- A hollow column between a robot's roof and its camera head. Leads climb inside it.
- Datum: the column's axis at the roof's surface.
- Above: an aluminium top plate, 200 mm square with 18 mm corners, whose underside lies 126 mm up. The column's outside should run flush with it.
- Below: a 5 mm aluminium foot plate on the roof, inside the column. Six M6 screws hold it on a 144 mm circle, and are tightened from above through a 168 mm hole in the top plate.
- Load: a 10 kg head whose middle lies about 320 mm above the roof, and a sideways push of 200 N at that height.
- Rain; painted white and in plain view from the front and sides.
- 50 a year.

Strength hardly matters here. The push makes 200 × 0.32 = 64 N m at the foot, and a 200 mm square tube with a 2 mm wall and 18 mm corners has a section modulus of about 97,500 mm³: 0.66 MPa. The 2 mm is there for dents, and for welding to the thicker plates at both ends without burning through.

The wall is one strip of 5052, about 763 mm long and 126 mm wide, rolled to 18 mm at the four corners to match the top plate. The single seam, 0.4 mm wide before welding, lies in the middle of the back, where nobody looks.

Inside, 196 mm stays free from wall to wall, enough for the six screws, a long key and the leads. A laser cuts the strip square, so both ends meet their plates without fitting.

The part in build123d (millimetres):

```python
"""Pedestal wall."""

from functools import cache
from build123d import *

ROOF_Z = 530
SEAM = 0.4
PEDESTAL = 200
PEDESTAL_R = 18
PEDESTAL_T = 2
PEDESTAL_Z = 664
PEDESTAL_TOP_T = 8
ADD = Mode.ADD
CUT = Mode.SUBTRACT


def outline(points, radius=0, plane=Plane.XY):
    """A polygon with rounded corners; a third number in a point is that corner's radius."""
    if sum(a[0] * b[1] - a[1] * b[0] for a, b in zip(points, [*points[1:], points[0]])) < 0:
        points = points[::-1]
    with BuildSketch(plane) as sketch:
        Polygon(*[p[:2] for p in points], align=None)
        for p in points:
            if r := p[2] if len(p) > 2 else radius:
                fillet(sketch.vertices().sort_by_distance((*p[:2], 0))[0], r)
    return sketch.sketch


def rectangle(x0, x1, y0, y1):
    return [(x0, y0), (x1, y0), (x1, y1), (x0, y1)]


def prism(points, z0, z1, radius=0, plane=Plane.XY, mode=ADD):
    extrude(outline(points, radius, plane.offset(z0)), z1 - z0, dir=plane.z_dir, mode=mode)


def block(x0, x1, y0, y1, z0, z1, radius=0, mode=ADD):
    prism(rectangle(x0, x1, y0, y1), z0, z1, radius, mode=mode)


def square(width, z0, z1, radius, mode=ADD):
    block(-width / 2, width / 2, -width / 2, width / 2, z0, z1, radius, mode)


PEDESTAL_H = PEDESTAL_Z - PEDESTAL_TOP_T - ROOF_Z


@cache
def make_pedestal_wall():
    with BuildPart() as wall:
        square(PEDESTAL, 0, PEDESTAL_H, PEDESTAL_R)
        square(PEDESTAL - 2 * PEDESTAL_T, 0, PEDESTAL_H, PEDESTAL_R - PEDESTAL_T, CUT)
        block(-SEAM / 2, SEAM / 2, 0, PEDESTAL, 0, PEDESTAL_H, mode=CUT)
    return wall.part


result = make_pedestal_wall()
```
